At the far end of a linear axis a 25 mm wide 5M toothed belt turns back round a free-running pulley, at up to 1,000 rpm and without any greasing; its strands must run parallel to each other from a drive pulley with 24 teeth. The pulley runs on two 10 x 26 x 8 mm ball bearings, 31 mm apart over their outer faces, on a fixed axle with a 14 mm sleeve between the inner rings, and it carries two separate flange rings with a 31.1 mm bore, 43 mm outside diameter and 1.5 mm thickness. The belt loads it with 1,200 N at rest and at most 1,800 N in service, the yoke around it is 34 mm wide inside, and 500 are needed a year.

Parallel strands call for the same 24 teeth as the drive pulley. The pulley is sawn from 6061 bar that already has the teeth, then turned, so no teeth are cut one by one.

The toothed face is 27 mm wide, 1 mm more than the belt on each side. The flanges are larger than the toothed bar, so they are separate: each slips on a 31 mm spigot, whose edge is then staked out to 32 mm to hold it.

Each end has a bearing seat of 25.98 mm, tight on the 26 mm ring. The outer rings turn while the belt's pull stands still, and in a loose seat they would creep. About 3.4 mm of metal remains between seat and tooth grooves.

A relief 22 mm in diameter and 1 mm deep behind each bearing keeps the inner ring free. The 15 mm bore between them holds the 14 mm sleeve nearly in line while the axle is pushed through.

CAD program (build123d, mm):

```python
"""Idler pulley."""

import math
from build123d import *

def pm(half, middle=0):
    return [middle - half, middle + half]


TOOTH = 5
CORD = 0.57
GROOVE_R = 1.6
GROOVE_DEPTH = 2.1
TIP_R = 0.45
MAIN_TEETH = 24
MAIN_BELT_W = 25
MAIN_FACE = MAIN_BELT_W + 2
MAIN_FLANGE = (31, 43)
FLANGE_T = 1.5
BEAD = 0.5
UPSET = 0.1
MAIN_HUB = MAIN_FACE / 2 + FLANGE_T + BEAD


def tip_radius(teeth):
    return teeth * TOOTH / (2 * math.pi) - CORD


SPACER = (10.2, 14)
SMALL_BEARING = (10, 15.1, 26, 8)
HUB_TIGHT = 0.02
IDLER_SEAT, IDLER_RELIEF, IDLER_BORE = SMALL_BEARING[2] - HUB_TIGHT, (22, 1), SPACER[1] + 1  # the bore keeps the sleeve in line for the axle
SLEEVE_L = 2 * (MAIN_HUB - SMALL_BEARING[3])


def rod(d, z0, z1, mode=Mode.ADD):
    with Locations((0, 0, (z0 + z1) / 2)):
        Cylinder(d / 2, abs(z1 - z0), mode=mode)


def toothed_section(teeth):
    with BuildSketch() as rim:
        Circle(tip_radius(teeth))
        with PolarLocations(tip_radius(teeth) - GROOVE_DEPTH + GROOVE_R, teeth):
            Circle(GROOVE_R, mode=Mode.SUBTRACT)
        fillet(rim.vertices(), TIP_R)
    return rim.sketch


def main_pulley(staked):
    """Its spigots are staked over the flanges."""
    with BuildPart() as wheel:
        extrude(toothed_section(MAIN_TEETH), MAIN_FACE / 2, both=True)
        rod(MAIN_FLANGE[0], *pm(MAIN_HUB + (0 if staked else UPSET)))
        if staked:
            for s in pm(1):
                rod(MAIN_FLANGE[0] + 2 * BEAD, s * (MAIN_HUB - BEAD), s * MAIN_HUB)
    return wheel.part


staked = True

with BuildPart() as idler:
    add(main_pulley(staked))
    Hole(IDLER_BORE / 2)
    for s in pm(1):
        rod(IDLER_SEAT, s * SLEEVE_L / 2, s * (MAIN_HUB + UPSET), Mode.SUBTRACT)  # housing seat 6000
        rod(IDLER_RELIEF[0], s * (SLEEVE_L / 2 - IDLER_RELIEF[1]), s * MAIN_HUB, Mode.SUBTRACT)

result = idler.part
```
